Between the robot's elbow and its turning forearm sits a reducer. Its flange is to be clamped to the elbow by a ring, which also hides the joint.

Measure from the elbow's end face, which is round and 106 mm in diameter. The reducer's flange lies on it, 90 mm in diameter and 9 mm thick, with twelve holes for M3 on an 84 mm circle, the first 15° from the left side. The threads are in the elbow. In front of the flange the reducer's output turns, 75 mm in diameter. The forearm's rear face, 106 mm too, turns 17 mm from the elbow. It has a zero notch on the left, 3 mm wide and 1.5 mm deep; a gauge should drop into both pieces.

Peak torque is 40 N m. Powder should not settle in the joint. Make 300 a year.

The ring must press on the flange and on nothing else. Its skirt fits round the 90 mm flange but ends 0.4 mm short of the elbow. All the screw force then goes through a 3.5 mm lip. With 3 kN a screw and a friction of 0.15, the flange holds 12 × 3,000 × 0.15 × 0.042 = 227 N m, over five times the peak.

The lip's bore is 76 mm, so the output turns with 0.5 mm all round. In front of the lip a 92 mm recess sinks the screw heads. The outside is 106 mm, flush with both neighbours, and ends 0.5 mm from the forearm. That narrow gap keeps most powder out without rubbing. The 0.4 mm gap at the elbow, though, is 8 mm deep, and powder would settle in it if it stayed open. So it is closed all round with silicone-free sealant once the screws are tight, when the sealant can no longer hold the lip off the flange. The skirt's 0.6 mm chamfer widens the gap's mouth to 1 mm, so that the sealant can be pressed in and wiped flush.

Everything but holes and notch is round, so it is turned from 6061 tube, then drilled, notched from the front with a 3 mm end mill, and painted on the outside. The notch, the skirt's bore and both faces of the lip stay bare: paint would narrow the notch for the gauge, spoil the fit, and creep under the screws. The notch on the left matches the forearm's and runs 8 mm back from the front edge.

The part in build123d (millimetres):

```python
"""Ring for the reducer of J4, the axis on which the forearm turns. z = 0 is the elbow's end face; z points forward to the forearm, x to the left."""

from collections import namedtuple
from math import cos, hypot, radians, sin
from build123d import *

Screws = namedtuple("Screws", "name body plane points size length grip head", defaults=["ISO4762"])  # heads bear on the plane
Notch = namedtuple("Notch", "plane r angle width length run", defaults=[10])  # open outward from its root at r, and so long below its plane
CLEARANCE = {3: 3.4, 4: 4.5, 5: 5.5, 6: 6.6, 8: 9, 12: 13}


def up(z, x=0, y=0):
    return Plane((x, y, z), (1, 0, 0), (0, 0, 1))


def front(x, y=0, z=0):
    return Plane((x, y, z), (0, 1, 0), (1, 0, 0))


def rear(x, y=0, z=0):
    return Plane((x, y, z), (0, -1, 0), (-1, 0, 0))


def polar(r, angle):
    return r * cos(radians(angle)), r * sin(radians(angle))


def circle_of(count, d, first=0):
    return tuple(polar(d / 2, first + 360 * k / count) for k in range(count))


ELBOW_OFFSET = 35
Reducer = namedtuple("Reducer", "length flange_d flange circle body_d output_d nose race_d hub gear_d recess cover", defaults=[0, 0])
J4_REDUCER = Reducer(34, 90, 9, 84, 70, 75, 24.5, 62, 8, 52)
ELBOW_NOSE = 174
J4_AT = (0, ELBOW_OFFSET)
RING_D, RING_L, RING_LIP = 106, 16.5, 12.5
RING_GAP = 0.4  # the skirt stays clear of the nose, so that the lip clamps the reducer's flange; sealant closes the gap once the screws are tight
J4_CASE = Screws("J4 case screw", "elbow", front(ELBOW_NOSE + RING_LIP, *J4_AT), circle_of(12, J4_REDUCER.circle, 15), 3, 20, RING_LIP)
FORE_START = -254
MARK_W = 3
MARK_DEPTH = 1.5
MARK_L = 8
J4_MARKS = tuple(Notch(face, RING_D / 2 - MARK_DEPTH, angle, MARK_W, MARK_L) for face, angle in ((up(RING_L), 0), (rear(FORE_START), 180)))  # ring, forearm: both on the left
RING_ROOM_R, RING_LIP_R = J4_REDUCER.circle / 2 + 4, J4_REDUCER.output_d / 2 + 0.5  # round the screws' heads, and round the reducer's output
J4_RING = ((J4_REDUCER.flange_d / 2, RING_GAP, 0.5), (RING_D / 2, RING_GAP, 0.6), (RING_D / 2, RING_L, 0.6), (RING_ROOM_R, RING_L), (RING_ROOM_R, RING_LIP),
           (RING_LIP_R, RING_LIP), (RING_LIP_R, J4_REDUCER.flange), (J4_REDUCER.flange_d / 2, J4_REDUCER.flange))
BELOW = (Align.CENTER, Align.CENTER, Align.MAX)
CUT = Mode.SUBTRACT


def chamfered(outline):
    """The corners of a turned outline, with its chamfers worked out."""
    points = []
    for before, corner, after in zip(outline[-1:] + outline[:-1], outline, outline[1:] + outline[:1]):
        if len(corner) == 2:
            points.append(corner)
            continue
        for other in (before, after):
            share = corner[2] / hypot(other[0] - corner[0], other[1] - corner[1])
            points.append((corner[0] + share * (other[0] - corner[0]), corner[1] + share * (other[1] - corner[1])))
    return points


def turn(outline, plane=Plane.XY, mode=Mode.ADD):
    """Revolves an outline about the plane's normal."""
    section = Face(Wire.make_polygon([(r, 0, z) for r, z in chamfered(outline)]))
    revolve(plane * section, Axis(plane.origin, plane.z_dir), mode=mode)


def places(plane, points):
    return [plane.location * Pos(*p) for p in points]


def rod(plane, d, depth, points=((0, 0),), mode=Mode.ADD):
    """Cylinders that reach from the plane down."""
    with Locations(*places(plane, points)):
        Cylinder(d / 2, depth, align=BELOW, mode=mode)


def drill(plane, d, depth, points=((0, 0),)):
    rod(plane, d, depth, points, CUT)


def clear(*patterns, counterbore=0, height=30):
    for screws in patterns:
        drill(screws.plane, CLEARANCE[screws.size], screws.grip, screws.points)
        if counterbore:
            drill(screws.plane.offset(height), counterbore, height, screws.points)


def notch(*notches):
    for n in notches:
        with BuildSketch(n.plane.offset(0.2)) as outline:
            with PolarLocations(n.r + n.run / 2, 1, n.angle):
                SlotOverall(n.run, n.width)
        extrude(outline.sketch, -n.length - 0.2, mode=CUT)


with BuildPart() as part:
    turn(J4_RING)
    clear(J4_CASE._replace(plane=up(RING_LIP)))
    notch(J4_MARKS[0])

result = part.part
```
